- Job: the standing axle on which a double belt pulley turns. It must also tension one belt by shifting the pulley's centre through 2 mm in all, set and locked from the left outside face.
- Datum: s along the axle from the housing's middle plane, positive to the right.
- Housing: 6 mm bores in line, left from s −29 to −25.5, right from 25.5 to 29. The left bore's inner end is in an 11 mm boss, round which the wall stands back to s −27.4. Outside the left wall, a thin M6 nut on a 1.6 mm washer.
- Needle bearing, no inner ring, for a 10 mm journal: s −24 to −14, up to 1.0 kN.
- Ball bearing, 8 mm bore, 7 wide: from s 17.5, up to 0.7 kN.
- Between them the pulley's shaft has a 10.6 mm bore. Its left end, from s −27, turns round the axle with the 14 mm bore that seats the needle bearing.
- Closed housing, greased bearings. 20 a year.

The needles run directly on this part, so it is turned from case-hardening steel, hardened and ground to 10 mm. That diameter continues to the ball bearing and clears the pulley shaft's bore by 0.3 mm all round. A step to 8.007 mm gives the ball bearing's inner ring a light press fit and a shoulder.

The tension comes from the ends. Both are 5.96 mm journals on a common axis 1 mm off the body's, so half a turn in the housing moves the pulley's centre by 2 mm. A slot 1 mm wide in the left end takes a screwdriver.

To lock it, the left end carries an M6 thread outside the housing. The nut's washer covers the undercut behind the thread, so that the whole nut engages. The nut draws a 13 mm collar against the inside of the left wall; the collar clears the pulley shaft's 14 mm bore by 0.5 mm all round. The right end stays free along its length, with 0.5 mm between shoulder and wall, so the nut does not squeeze the housing.

The part in CadQuery (millimetres):

```python
"""Middle axle."""

import cadquery as cq

SEAT_FIT = 0.007
SMALL_BEARING = (8, 22, 7, 12.5)  # 608
SMALL_NEEDLES = (10, 14, 10)
AXLE_THROW = 1
AXLE_JOURNAL_D = 6
AXLE_LAND_S = 25.5
SPINDLE_SHOULDER_S = 25
SPINDLE_END_S = 28.7
SETTING_SLOT = (1, 1.2)
ROOT_R = 0.5
MIDDLE_BEARING_S = 17.5
MIDDLE_AXLE = [(0, -AXLE_LAND_S), (13, -AXLE_LAND_S), (13, 1 - AXLE_LAND_S), (SMALL_NEEDLES[0], 1 - AXLE_LAND_S, -ROOT_R), (SMALL_NEEDLES[0], MIDDLE_BEARING_S, 0.3),
               (SMALL_BEARING[0] + SEAT_FIT, MIDDLE_BEARING_S), (SMALL_BEARING[0] + SEAT_FIT, SPINDLE_SHOULDER_S), (0, SPINDLE_SHOULDER_S)]
AXLE_ENDS = [(0, -35.5), (AXLE_JOURNAL_D, -35.5, 0.7), (AXLE_JOURNAL_D, -30.5), (4.6, -30.5), (4.6, -28.9), (AXLE_JOURNAL_D - 0.04, -28.9),
             (AXLE_JOURNAL_D - 0.04, SPINDLE_END_S, 0.5), (0, SPINDLE_END_S)]


def half_section(corners):
    points = [(c[0] / 2, c[1]) for c in corners]
    sketch = cq.Sketch().polygon(points + points[:1])
    for d, z, size in (c for c in corners if len(c) == 3):
        corner = sketch.reset().vertices(cq.selectors.NearestToPointSelector((d / 2, z, 0)))
        sketch = corner.chamfer(size) if size > 0 else corner.fillet(-size)
    return sketch.reset()


def turned(corners, x=0):
    return cq.Workplane("XZ", origin=(x, 0, 0)).placeSketch(half_section(corners)).revolve(360, (0, 0, 0), (0, 1, 0))


def setting_slot(x, s):
    return cq.Workplane("XY", origin=(x, 0, s)).box(8, *SETTING_SLOT, centered=(True, True, False))


result = (
    turned(MIDDLE_AXLE)
    .union(turned(AXLE_ENDS, AXLE_THROW))
    .cut(setting_slot(AXLE_THROW, AXLE_ENDS[0][1]))
)
```
